This upright wall separates a drone's fuel bay from its engine bay and carries the engine. Sizes in mm: x from the centreline, z above ground.

- Fill the pod skin, about 230 wide inside with its belly at z 138. A 5 mm sponge strip, squeezed by a third, seals the top against the wing at z 426.
- Tank floor (4 thick, top at z 180) and wing deck (6 thick, top at z 394) enter with 20 mm tabs at x ±55.
- Two upright 6 mm braces enter from behind at x ±68, with 20 mm tabs centred on z 208.
- Engine mounts: M5 inserts, barrel 6.5 x 5 deep, at x ±35, z 346 and 406. Engine: 1.5 kg, 100 N thrust, 3 N m.
- 10 mm grommets at (86, 344), (±9, 406), (±62, 406).
- 2.2 mm tapping screws at x 17 and 62, z 288 and 329; also (30, 258), (74, 258).
- Petrol-proof; a steel sheet behind it faces any flame.
- 120 a year.

The wall has to seal, locate four neighbours and hold an engine, yet stay light. Birch plywood does this in one flat piece. It is laser-cut, so the slots and larger holes come from one set-up, and varnished against petrol.

It is 6 mm thick because the engine's inserts are 5 mm deep. Their holes are 6.6 mm, which leaves room for adhesive. The outline follows the skin with 0.1 mm to spare and is bonded there. The flat top stops at z 423, which gives the sponge strip its 3.3 mm.

The slots are 0.2 mm larger than their tabs, and 0.4 mm in height at the tank floor, so the frame can be pushed together by hand before the glue sets. There are no lightening holes: every opening is filled by a tab, grommet, insert or screw. The 1.7 mm pilots for the tapping screws are drilled.

The part in FreeCAD (millimetres):

```python
"""Firewall, drawn lying flat: x runs to port, y is the height above ground (the brief's z), and the front face looks toward +z."""

import math
import FreeCAD as App
import Part
from FreeCAD import Vector

PLY = 4
THICK_PLY = 6
POD = [(-801, 0, 205, 205, 2), (-791, 27, 180, 232, 2), (-762, 51, 158, 261, 2.1), (-700, 76, 141, 296, 2.2), (-600, 99, 131, 341, 2.3), (-500, 112, 128, 374, 2.4),
       (-400, 118, 128, 400, 2.5), (-250, 120, 130, 429, 2.8), (-120, 120, 132, 441, 3.2), (50, 119, 134, 441, 3.2), (160, 113, 138, 431, 3.1), (270, 96, 150, 410, 2.8)]
POD_WALL = 1.4
PUSHER_Z = 376
FIREWALL_Y = 126
FLOOR_Z = 180
SEAT_Z = 394
FIREWALL_TOP = 423
SHIELD_T = 0.3
SHIELD_Y = FIREWALL_Y + SHIELD_T
TAB_W = 20
REAR_TABS = 55
SLOT_PLAY = 0.2
RIB_GAP = 0.1
BRACE_X = 68
BRACE_Z = 208
ENGINE_LUGS = (70, 60)
THROTTLE_X = 22
THROTTLE_Y = 147
THROTTLE_Z = 372
TRAP_X = 52
TRAP_Z = 258
GROMMET_HOLE, FIREWALL_GROMMETS = 10, {"feed": (86, 344), "spark": (-9, 406), "sensor": (9, 406), "throttle": (-62, 406), "generator": (62, 406)}
ROD_L = 58
COVER_X = (-9, 44)
COVER_Y = (-17, 32)
COVER_Z = -7
COVER_INSET = 4


def cos(degrees):
    return math.cos(math.radians(degrees))


def spline_through(xs, ys, x):
    """The natural cubic spline through the points, at x."""
    h = [b - a for a, b in zip(xs, xs[1:])]
    lead, rest = [0], [0]
    for k in range(1, len(h)):
        pivot = 2 * (h[k - 1] + h[k]) - h[k - 1] * lead[-1]
        rest.append((6 * ((ys[k + 1] - ys[k]) / h[k] - (ys[k] - ys[k - 1]) / h[k - 1]) - h[k - 1] * rest[-1]) / pivot)
        lead.append(h[k] / pivot)
    bend = [0] * len(xs)
    for k in range(len(h) - 1, 0, -1):
        bend[k] = rest[k] - lead[k] * bend[k + 1]
    k = min(max(sum(start <= x for start in xs), 1), len(h)) - 1
    a, b = (xs[k + 1] - x) / h[k], (x - xs[k]) / h[k]
    return a * ys[k] + b * ys[k + 1] + ((a**3 - a) * bend[k] + (b**3 - b) * bend[k + 1]) * h[k] ** 2 / 6


def faired(rows, y):
    """Half width, belly, crest and fullness at y; the nose comes out round."""
    run = [math.sqrt(row[0] - rows[0][0]) for row in rows]
    return [spline_through(run, [row[k] for row in rows], math.sqrt(y - rows[0][0])) for k in range(1, 5)]


def station(rows, y, wall):
    """The section at y, moved inward by wall square to the surface."""
    half, low, high, full = faired(rows, y)
    rate = [(b - a) / 0.02 for a, b in zip(faired(rows, y - 0.01), faired(rows, y + 0.01))]
    back = wall * rate[0] / math.hypot(1, rate[0])
    diagonal = 2 ** (0.5 - 1 / full)  # keeps the wall even round a full section's corners
    full += wall * (diagonal - 1) * full**2 * math.hypot(1 / half, 2 / (high - low)) / (math.sqrt(2) * diagonal * math.log(2))
    return (y + back, half - wall * math.hypot(1, rate[0]) + back * rate[0], low + wall * math.hypot(1, rate[1]) + back * rate[1],
            high - wall * math.hypot(1, rate[2]) + back * rate[2], full)


def pod_station(y, wall):
    return station(POD, 2 * y - station(POD, y, wall)[0], wall)


def flank(y, half, low, high, full, count=24):
    """Points of the port side of a section, from the crest to the belly."""
    turns = [k * math.pi / count for k in range(count + 1)]
    reach = [(abs(math.sin(t)) ** full + abs(math.cos(t)) ** full) ** (-1 / full) for t in turns]
    return [Vector(round(half * r * math.sin(t), 9), y, (low + high) / 2 + (high - low) / 2 * r * math.cos(t)) for t, r in zip(turns, reach)]


def corners(size, middle=(0, 0)):
    return [(middle[0] + i * size[0] / 2, middle[1] + j * size[1] / 2) for j in (-1, 1) for i in (-1, 1)]


ENGINE_BOLTS = corners(ENGINE_LUGS, (0, PUSHER_Z))
THROTTLE_SERVO_Y = SHIELD_Y - COVER_Z
THROTTLE_LEAN = math.degrees(math.asin((THROTTLE_Y - THROTTLE_SERVO_Y) / ROD_L))
THROTTLE_SERVO = App.Placement(Vector(THROTTLE_X, THROTTLE_SERVO_Y, THROTTLE_Z - ROD_L * cos(THROTTLE_LEAN)), App.Rotation(Vector(1, 0, 0), -90))
COVER_SIZE, COVER_MIDDLE = (COVER_X[1] - COVER_X[0], COVER_Y[1] - COVER_Y[0]), (sum(COVER_X) / 2, sum(COVER_Y) / 2)
COVER_SCREWS = corners([size - 2 * COVER_INSET for size in COVER_SIZE], COVER_MIDDLE)
TRAP_SCREWS = [(TRAP_X - 22, TRAP_Z), (TRAP_X + 22, TRAP_Z)]
FIREWALL_PILOTS = [(p.x, p.z) for p in [THROTTLE_SERVO.multVec(Vector(x, y, 0)) for x, y in COVER_SCREWS]] + TRAP_SCREWS
NUT_BARREL = {4: 5.5, 5: 6.5}
PILOT = {2.2: 1.7, 2.9: 2.3}


def frame_outline(rear, thick, top):
    """The skin's inside at a frame, up to top; x across, y up."""
    a, b = (pod_station(y, POD_WALL + RIB_GAP) for y in (rear - thick, rear))
    side = [(p.x, p.z) for p in flank(0, min(a[1], b[1]), max(a[2], b[2]), min(a[3], b[3]), min(a[4], b[4]))]
    points = [Vector(x, z, 0) for x, z in side + [(-x, z) for x, z in side[-2:0:-1]]]
    skin = Part.BSplineCurve()
    skin.interpolate(Points=points, PeriodicFlag=True)
    section = Part.Face(Part.Wire([skin.toShape()]))
    return section.common(Part.makePlane(300, top, Vector(-150, 0, 0))).Faces[0]


def slot(x, y, width, height):
    """A cutter through the plate, centred on x, y."""
    return Part.makeBox(width, height, 2 * THICK_PLY, Vector(x - width / 2, y - height / 2, -THICK_PLY))


def tab_slots(*rows):
    """Mortises: (x of the tabs, upper face of their plate, its thickness)."""
    return [slot(i * x, top - thick / 2, TAB_W + SLOT_PLAY, thick + SLOT_PLAY) for x, top, thick in rows for i in (-1, 1)]


def round_holes(places, d):
    return [Part.makeCylinder(d / 2, 2 * THICK_PLY, Vector(x, y, -THICK_PLY)) for x, y in places]


def brace_slots():
    return [slot(x, BRACE_Z, THICK_PLY + SLOT_PLAY, TAB_W + SLOT_PLAY) for x in (-BRACE_X, BRACE_X)]


outline = frame_outline(FIREWALL_Y, THICK_PLY, FIREWALL_TOP)
front = outline.extrude(Vector(0, 0, THICK_PLY / 2))
back = outline.extrude(Vector(0, 0, -THICK_PLY / 2))
frame = front.fuse(back).removeSplitter()

cutters = tab_slots((REAR_TABS, FLOOR_Z + SLOT_PLAY / 2, PLY + SLOT_PLAY), (REAR_TABS, SEAT_Z, THICK_PLY))
cutters += brace_slots()
cutters += round_holes(FIREWALL_GROMMETS.values(), GROMMET_HOLE)
cutters += round_holes(ENGINE_BOLTS, NUT_BARREL[5] + 0.1)
cutters += round_holes(FIREWALL_PILOTS, PILOT[2.2])

result = frame.cut(cutters)
Part.show(result)
```
